- Joins a toy robot's right leg to its body and swings it 30° outward, about once a second.
- Datum: the hip axis, which runs front to back; depths are from the leg's middle plane, positive to the back.
- Turns on a fixed ABS post that tapers from 5.6 to 5.2 mm, between stops at -4.2 and +8.8.
- Driven by a 3.6 mm pin, 13.9 mm inward of the axis and level with it when the leg is closed. The pin moves straight down 8 mm and back, at depths from 6.2 to 9, with at most 25 N.
- The leg's two halves clamp it between faces 8 mm apart, from 14 mm below the axis, along a line that leans 25° outward. On that line, a 2.3 mm screw passes through it 20 mm from the axis, and a 3.1 mm peg on the front half at 27.5 mm.
- Between hub and leg it passes a slot in the body's ABS shell, 12 to 13 mm from the axis, with 0.4 mm of room in front and behind.
- A child may push the boot's sole fore or aft with 90 N, 61 mm from the axis along the leaning line.
- 100,000 a year, greased once, for life.

This piece is bearing, lever and bone at once. Acetal runs well on an ABS post and is tough, and moulding gives all three shapes in one shot.

The hub is 12.6 mm long, nearly all the room between the stops, to steady the leg. Its bore has 0.3 to 0.4 mm of play.

A pin on a straight path can't stay at one radius: it moves from 13.9 to 16 mm from the axis. So the lever ends in an open fork with a 3.85 mm slot, reaching 17.6 mm.

The blade is 9 by 8 mm. Grooves front and back leave an H with a 2 mm web, which avoids a thick core that would sink. Its modulus is 73 mm³. The hub's play lets the blade lean on the shell's slot, 12 mm from the axis, so 90 N × 49 mm gives 60 MPa, close under acetal's yield. Without the slot, 90 N × 55 mm beside the hub would give 68 MPa, over it. A 2.6 mm hole takes the clamping screw and a 3.15 mm hole further down a locating peg.

The part in CadQuery (millimetres):

```python
"""Right hip link, where it sits in the robot: x to the robot's left, y to the back, z up from the floor. The hip axis is at x = -27, z = 66.

It is drawn as the left link, at x = 27, and mirrored at the end.
"""

import math
import cadquery as cq

DRAFT, PIN_DRAFT = 1.0, 0.7
LEAD = 0.4  # the chamfer that leads a pin, journal or spigot into its hole
HIP = (27, 66)
LEG_SWING = 30
CLEAR = 2.6
PEG_D = 3
POST_D = 5.6
HUB_D = 10.4
HUB_Y = (-4, 8.6)
BLADE_T, BLADE_W, BLADE_GROOVE, BLADE_WEB = 8, 9, 2.2, 2
LEVER_Y = (6.6, 8.6)
HIP_LEAN = 25
HIP_SCREW_AT = 20
HIP_PEG_AT = 27.5
HIP_BLADE = HIP_PEG_AT + 3.4
THROW = 4
PIN_SLOT = 3.85
HIP_PIN = (HIP[0] - 2 * THROW / math.tan(math.radians(LEG_SWING)), HIP[1])


def post(spot, d, y0, y1, draft=PIN_DRAFT):
    """A round post or core pin along y, d across at y0; it narrows toward y1 by the draft."""
    length = abs(y1 - y0)
    tip = d / 2 - length * math.tan(math.radians(draft))
    cone = cq.Solid.makeCone(d / 2, tip, length, cq.Vector(spot[0], y0, spot[1]), cq.Vector(0, math.copysign(1, y1 - y0), 0))
    return cq.Workplane(obj=cone)


def funnel(spot, d, y, way, lead=LEAD):
    """The cutter for the chamfer at the mouth y of a hole, d across, that runs on toward way."""
    return post(spot, d + 2 * lead, y, y + way * (lead + 0.1), 45)


def pin_slot(middle, length, y0, y1):
    """The cutter for a level slot, length between its centres, that a pin enters at y0 over a chamfer."""
    mouth = cq.Workplane("XZ", origin=(middle[0], y0, middle[1]))
    slot = mouth.slot2D(length + PIN_SLOT, PIN_SLOT).extrude(y0 - y1)
    chamfer = (
        mouth.slot2D(length + PIN_SLOT + 0.6, PIN_SLOT + 0.6)
        .workplane(offset=0.3)
        .slot2D(length + PIN_SLOT, PIN_SLOT)
        .loft(ruled=True)
    )
    return slot.union(chamfer)


def make_left_hip_link():
    """A hub on a pivot post, with a blade that the limb's halves clamp, and a fork round the driving pin."""
    # the blade's own plane: x runs from the pivot down the limb
    down = math.radians(HIP_LEAN - 90)
    along = cq.Workplane(cq.Plane(origin=(HIP[0], 0, HIP[1]), xDir=(math.cos(down), 0, math.sin(down)), normal=(0, -1, 0)))

    hub = post(HIP, HUB_D, 0, HUB_Y[0]).union(post(HIP, HUB_D, 0, HUB_Y[1]))
    blade = (
        along.center(HIP_BLADE / 2, 0)
        .sketch().rect(HIP_BLADE, BLADE_W).vertices().fillet(2).finalize()
        .extrude(BLADE_T / 2, both=True, taper=DRAFT)
    )

    groove_start, groove_end = HUB_D / 2 + 0.3, HIP_BLADE - 2.2
    channel = (
        along.workplane(offset=-BLADE_T / 2)
        .center((groove_start + groove_end) / 2, 0)
        .sketch().rect(groove_end - groove_start, BLADE_GROOVE).vertices().fillet(0.5).finalize()
        .extrude((BLADE_T - BLADE_WEB) / 2, taper=DRAFT)
    )
    holes = (
        along.moveTo(HIP_SCREW_AT, 0).circle(CLEAR / 2)
        .moveTo(HIP_PEG_AT, 0).circle((PEG_D + 0.15) / 2)
        .extrude(BLADE_T, both=True)
    )

    reach = math.hypot(HIP[0] - HIP_PIN[0], 2 * THROW) + 1.6
    fork = (
        cq.Workplane("XZ", origin=(HIP[0], LEVER_Y[1], HIP[1]))
        .polyline([(0, -3), (-9, -5.6), (-12, -5.6), (-reach, -4.2), (-reach, 4.2), (-12, 5.6), (-9, 5.6), (0, 3)])
        .close()
        .extrude(LEVER_Y[1] - LEVER_Y[0])
    )
    fork = fork.edges("|Y").filter(lambda e: 8 < HIP[0] - e.Center().x < 13).fillet(3)
    fork = fork.edges("|Y and <X").fillet(1)

    return (
        hub.union(blade)
        .cut(channel)
        .cut(channel.mirror("XZ"))
        .cut(holes)
        .union(fork)
        .cut(pin_slot((HIP_PIN[0] - 4.6, HIP_PIN[1]), 10, *LEVER_Y[::-1]))
        .cut(post(HIP, POST_D + 0.35, HUB_Y[0] - 1, HUB_Y[1] + 1))
        .cut(funnel(HIP, POST_D + 0.3, HUB_Y[0], 1))
    )


result = make_left_hip_link().mirror("YZ")
```
